Operators watch the cut through a window in each of a machine tool's two doors. The pane lies against the inside of the door's sheet, and a frame behind it must hold it there. 16 frames a year.

All sizes are about the window's middle.
- The door is 2.66 steel sheet with an opening of 1,220 × 1,100.
- The pane is polycarbonate, 1,290 × 1,170 × 9.53, about 17 kg.
- Eight M6 screws, 20 long, come from outside through sheet and pane. They stand at the corners and mid-sides of a rectangle of 1,255 × 1,135.
- Chips and coolant hit the pane from the inside.
- The frame must not narrow the view.
- A cross rib of the door lies 614 above the middle.
- When a pane is changed, no small parts should have to be held inside the machine.

Chips strike from inside and push the pane onto the door's own sheet, which overlaps it by 35 all round. The frame therefore only has to clamp the pane and carry threads.

It is one flat ring of 4.76 mild steel, laser-cut, drilled, tapped and painted. The outside is 1,290 × 1,170, the same as the pane, and ends 29 below the cross rib. The opening is 1,220 × 1,100, the same as the door's, so nothing of the frame shows in the view. That leaves a border 35 wide, with the screws along its middle.

The eight holes are tapped M6 right through. The plate gives nearly five turns of thread, and a 20 screw still reaches 3 beyond it after passing sheet and pane. So there are no loose nuts on the machine's side to hold, or to drop among the chips. Cut as one ring, the frame has no joints at the corners, and it locates all eight threads to each other.

CAD program (CadQuery, mm):

```python
"""Window frame."""

import cadquery as cq

PLATE = 4.76
WINDOW_Y = (-790, 430)
WINDOW_Z = (1570, 2670)
PANE_T = 9.53
PANE_LAP = 35

WINDOW_W, WINDOW_H = WINDOW_Y[1] - WINDOW_Y[0], WINDOW_Z[1] - WINDOW_Z[0]
WINDOW_SCREWS = [(u * (WINDOW_W + PANE_LAP) / 2, v * (WINDOW_H + PANE_LAP) / 2) for u in (-1, 0, 1) for v in (-1, 0, 1) if u or v]
SCREW_D = 6

frame = (
    cq.Workplane("XY", origin=(0, 0, PANE_T))
    .rect(WINDOW_W + 2 * PANE_LAP, WINDOW_H + 2 * PANE_LAP)
    .rect(WINDOW_W, WINDOW_H)
    .extrude(PLATE)
    .pushPoints(WINDOW_SCREWS)
    .circle(SCREW_D / 2)
    .cutThruAll()
)

result = frame
```
